Both sides of a robot's forearm have a coloured plate where a school can put the arm's name or number, so we need 600 a year. It lies in a recess 1 mm deep and 16.4 high that is open at the panel's front end and runs back 58.7 mm to a half-round end; the recess on the other side is its mirror image. It should stand no more than 1 mm above the panel, and it sees only hands and the odd wipe with a damp cloth.

One piece should serve both sides, so the outline is symmetrical about its long axis: 58 mm long, 16 high, square in front and half round behind. It fits the recess and its mirror image alike.

It is a flat print in lime PLA, glued in. The gap is 0.2 mm above, below and round the end. The square edge stops 0.5 mm short of the panel's open end, so it does not stick out there and get caught. At 1.6 mm thick it stands 0.6 proud, and the face is left plain and flat for a label.

The part in CadQuery (millimetres):

```python
"""Badge. The panel's front end is at x = 53.5, and its face at z = 0."""

import cadquery as cq

TRIM_T = 1.6
TRIM_DEPTH = 1
FORE_PANEL_X = 53.5
BADGE_END = 112
BADGE_H = 16

half = BADGE_H / 2

badge = (
    cq.Workplane("XY", origin=(0, 0, -TRIM_DEPTH))
    .moveTo(FORE_PANEL_X + 0.5, half)
    .lineTo(FORE_PANEL_X + 0.5, -half)
    .lineTo(BADGE_END - half, -half)
    .threePointArc((BADGE_END, 0), (BADGE_END - half, half))
    .close()
    .extrude(TRIM_T)
)

result = badge
```
